A 19 mm wide camera hangs between two of these plates in the nose of a drone. The pilot sets its angle by hand, from level to at least 35 degrees up, and it must stay there.

Take the camera's pivot as datum. Each side of the camera has two M2 threads, 4.5 mm deep: one on the pivot and one 5.5 mm above it when the camera is level. The lens reaches 16.4 mm from the pivot and should be guarded against knocks from ahead.

The plate stands between a deck, 12.5 mm below the pivot, and a roof, 12.5 mm above. The deck is 3 mm thick and has a slot of 9.4 x 2.8 mm centred 3 mm behind the pivot. The roof is 2 mm thick, with a slot of 6.4 x 2.8 mm centred 7.5 mm behind it. A standoff begins 13 mm behind the pivot. The camera weighs 8 g. We use 20,000 plates a year, and the shop can't cut carbon-fibre or glass-epoxy.

One flat shape serves both sides of the camera, so I rout it from 2.5 mm phenolic laminate, which slips into the 2.8 mm slots.

An 8 mm tab fills the deck's thickness and a 5 mm tab the roof's. Once the roof is on, the plate is held without screws of its own. Round reliefs of 2.2 mm at the tabs' roots clear the cutter's radius, so the shoulders sit flat. The one behind the upper tab runs straight out through the back edge, 1.1 mm below the roof. A plain round one would end 0.3 mm short of that edge and leave no shoulder there, only a horn less than 0.5 mm wide at its top, which would chip; the shoulder ahead of the tab seats the plate.

The pivot is a 2.2 mm hole. The second screw runs in an arc slot of 5.5 mm radius that spans 40 degrees; its ends stop the camera, and tightening both screws holds the angle. An M2 x 6 screw leaves 3.5 mm in the camera's thread.

The nose reaches 17 mm ahead of the pivot, just past the lens, above and below a 3 mm deep bight beside it.

The part in CadQuery (millimetres):

```python
"""Camera plate. Drawn flat about the camera's pivot; y is the craft's height."""

import math

import cadquery as cq

ARM_Z, ARM_T = 118, 7
PLATE_T, TOP_T, BAY = 3, 2, 25
ARM_TOP = ARM_Z + ARM_T
DECK_TOP = ARM_TOP + PLATE_T
M2_HOLE = 2.2
CAMERA_X = -99
CAMERA_Z = 140.5
CHEEK_T, TILT_RANGE, TILT_R = 2.5, 40, 5.5  # a second screw, TILT_R above the pivot, runs in an arc
CHEEK_NOSE = ((-116, 0, 0.5), (-116, 5.5, 1.5), (-113, 7.5, 2), (-113, 11, 2), (-116, 13, 1.5), (-116, BAY, 3))  # square, with a bight beside the lens
CHEEK_BACK = -86.5
CHEEK_TABS = ((-96, 8), (-91.5, 5))  # x and length of the lower and the upper tab
RELIEF_D = 2.2  # cutter relief at the root of each tab


def outline(corners):
    """A plate through corners (x, y, radius)."""
    body = cq.Workplane("XY").polyline([c[:2] for c in corners]).close().extrude(CHEEK_T)
    for x, y, radius in corners:
        body = body.edges("|Z").edges(cq.selectors.NearestToPointSelector((x, y, CHEEK_T / 2))).fillet(radius)
    return body


def polar(radius, angle):
    return radius * math.cos(math.radians(angle)), radius * math.sin(math.radians(angle))


pivot_h = CAMERA_Z - DECK_TOP
corners = [(CHEEK_BACK, BAY, 0.5), (CHEEK_BACK, 0, 0.5), *CHEEK_NOSE]
plate = outline([(x - CAMERA_X, y - pivot_h, radius) for x, y, radius in corners])

for (x, length), root, deep in zip(CHEEK_TABS, (-pivot_h, BAY - pivot_h), (PLATE_T, TOP_T)):
    at_root = cq.Workplane("XY", origin=(x - CAMERA_X, root, 0))
    tab = at_root.rect(length, 2 * deep).extrude(CHEEK_T).edges("|Z").fillet(0.5)
    step = (length + RELIEF_D) / 2
    reliefs = at_root.pushPoints([(-step, 0), (step, 0)]).circle(RELIEF_D / 2).extrude(CHEEK_T)
    plate = plate.union(tab).cut(reliefs)

upper_x, upper_length = CHEEK_TABS[1]
runout = (  # the relief behind the upper tab runs out through the back edge
    cq.Workplane("XY")
    .center(upper_x - CAMERA_X + upper_length / 2 + RELIEF_D, BAY - pivot_h)
    .rect(RELIEF_D, RELIEF_D)
    .extrude(CHEEK_T)
)
pivot_hole = cq.Workplane("XY").circle(M2_HOLE / 2).extrude(CHEEK_T)

outer, inner = TILT_R + M2_HOLE / 2, TILT_R - M2_HOLE / 2
tilt_slot = (
    cq.Workplane("XY")
    .moveTo(*polar(outer, 90))
    .threePointArc(polar(outer, 90 - TILT_RANGE / 2), polar(outer, 90 - TILT_RANGE))
    .tangentArcPoint(polar(inner, 90 - TILT_RANGE), relative=False)
    .threePointArc(polar(inner, 90 - TILT_RANGE / 2), polar(inner, 90))
    .tangentArcPoint(polar(outer, 90), relative=False)
    .close()
    .extrude(CHEEK_T)
)

result = plate.cut(runout).cut(pivot_hole).cut(tilt_slot)
```
